At each end of a travelling carriage, a springy stainless strip, 0.2 mm thick and 58 mm wide, has to be guided back down onto the body it seals. This part rolls on the strip's upper face and does that.

What it has to suit:
- a fixed steel pin, 4 mm in diameter and 70 long, on which it turns;
- the pin's axis, 6.5 mm above the strip where it lies flat, with 0.5 mm to be left free there;
- a pocket 59 mm wide between its end walls;
- a load of a few newtons from the strip's own spring;
- carriage speeds up to 1.9 m/s, in dust, with no lubrication;
- no scratches on the strip.

400 a year.

Dry running on a steel pin and no scratches on the strip both point to acetal, which needs no bush.

The pin's height less the free 0.5 mm gives a radius of 6, so the roller is 12 mm in diameter. At 1.9 m/s it turns at about 3,000 rpm, but in the bore that is only 0.7 m/s of sliding under a few newtons.

It is 58 mm long, the strip's full width, so the edges are pressed down as well as the middle, and 0.5 mm stays free at each end of the pocket. The bore is 4.2 mm, loose enough to keep turning with some dust in it.

Ground acetal rod already has the right surface and diameter. It is cut to length, chamfered 0.3 mm, and drilled from both ends, because a 4.2 mm drill would wander over 58 mm.

CAD program (build123d, mm):

```python
"""Strip roller."""

from build123d import *

EDGE = 0.3
SLIP = 0.04  # play of rings that slide onto a shaft
HUB_Y = 19
DRIVE_BEARING = SHAFT_D, BORE_D, BEARING_W = 20, 42, 12  # ball bearing 6004: bore, outside, width
FIXED_BEARING = FIXED_D, FIXED_BORE, _ = 25, 47, BEARING_W  # ball bearing 6005
SEAT_D, FIXED_SEAT_D = SHAFT_D + 0.01, FIXED_D + 0.01  # m5, tight in the inner rings
BEARING_Y = 30
SPACER_L, SPACER_D, PULLEY_SPACER_D = BEARING_Y - HUB_Y, 27, 29
WASHER_D, WASHER_T = 25, 3
IDLER_BEARING = AXLE_D, IDLER_BORE, IDLER_BEARING_W = 17, 35, 10  # 6003
IDLER_RIB_L = 12
IDLER_SLEEVE_D = 22
ROLLER_D = 12
ROLLER_L = 58
PIN_D = 4
CLEAR = {3: 3.4, 4: 4.5, 5: 5.5, 6: 6.6}


def outline(points):
    """A face inside the corners (x, y) or (x, y, radius)."""
    with BuildSketch() as sketch:
        with BuildLine():
            FilletPolyline(*[p[:2] for p in points], radius=[p[2] if len(p) > 2 else 0 for p in points], close=True)
        make_face()
    face = sketch.face()
    return face if face.normal_at().Z > 0 else -face


def turned(profile):
    """Revolves (radius, z) corners about Z."""
    revolve(Plane.XZ * outline(profile), Axis.Z)


def sleeve(bore, d, length, edge=EDGE):
    a, b = bore / 2, d / 2
    return [(a + edge, 0), (b - edge, 0), (b, edge), (b, length - edge), (b - edge, length), (a + edge, length), (a, length - edge), (a, edge)]


RINGS = {"drive spacer": (SEAT_D + SLIP, SPACER_D, SPACER_L), "pulley spacer": (FIXED_SEAT_D + SLIP, PULLEY_SPACER_D, SPACER_L),
         "end washer": (CLEAR[6], WASHER_D, WASHER_T), "strip roller": (PIN_D + 0.2, ROLLER_D, ROLLER_L),
         "idler sleeve": (AXLE_D + 0.2, IDLER_SLEEVE_D, IDLER_RIB_L)}  # bore, outside, length
name = "strip roller"

with BuildPart() as ring:
    turned(sleeve(*RINGS[name]))

result = ring.part
```
